- Job: interrupt a slotted optical sensor to mark home on a dispensing robot's three linear axes and its tilt axis. One design serves all four places.
- Sensor slot: 5 mm wide, 9 mm deep, 6 mm long and open at both ends.
- Linear axes: the flag sits on the carriage's end face. Two M3 threads lie 11 and 19 mm beside the slot's centre plane, 7.5 mm above the slot's floor. At home the slot spans 9 to 15 mm from that face. The carriage can overrun by 8 mm.
- Tilt axis: the flag sits on a plate that turns about an axis square to its face. The slot's centre plane is at 64 mm radius, and the M3 threads are at 53 and 45 mm on the same radius. The slot's mouth is 7 mm from the face and its floor 16 mm.
- No load but its own inertia; indoors, near glue.
- 240 a year.

Both places want the same thing: a thin vane standing square on a foot with two screws. That is an L of 0.5 mm DC01 steel, laser cut with one bend, then tumbled and zinc plated against rust.

The tilt axis sets the vane's length. At 15 mm it enters the slot by 8 mm and stays 1 mm off the floor. On a linear axis the same 15 mm just fills the slot's length at home, and in an overrun the vane slides on through the open end.

The vane is centred on the slot's plane, which leaves 2.25 mm on each side for loose screw holes and a bend that is not quite square. The strip is 8 mm wide, so on the linear axes its lower edge runs 3.5 mm above the slot's floor.

The foot has 3.4 mm holes at 11 and 19 mm and ends 5 mm past the second. A full overrun leaves 1 mm before the sensor, and this sets the sheet's thickness. A foot of 1 mm sheet would take all of it. With zinc, the sheet's tolerance and 0.2 mm of play in the sensor's screw holes, it could strike the sensor by up to about 0.3 mm. The 0.5 mm sheet leaves 0.5 mm there, and still about 0.2 mm when all of these add up.

The model, in CadQuery:

```python
"""Home flag."""

import cadquery as cq

FLAG_T = 0.5  # a full overrun leaves 1 mm between carriage and sensor
FLAG_HOLES = (11, 19)
FLAG_W = 8
VANE_L = 15

flag = (
    cq.Workplane("XZ")
    .polyline(
        [
            (-FLAG_T / 2, VANE_L),
            (-FLAG_T / 2, 0),
            (FLAG_HOLES[1] + 5, 0),
            (FLAG_HOLES[1] + 5, FLAG_T),
            (FLAG_T / 2, FLAG_T),
            (FLAG_T / 2, VANE_L),
        ]
    )
    .close()
    .extrude(FLAG_W / 2, both=True)
    .edges(cq.selectors.NearestToPointSelector((FLAG_T / 2, 0, FLAG_T)))
    .fillet(FLAG_T)
    .edges("|Y and <X and <Z")
    .fillet(2 * FLAG_T)
    .copyWorkplane(cq.Workplane("XY", origin=(0, 0, FLAG_T)))
    .pushPoints([(x, 0) for x in FLAG_HOLES])
    .hole(3.4, FLAG_T)
)

result = flag
```
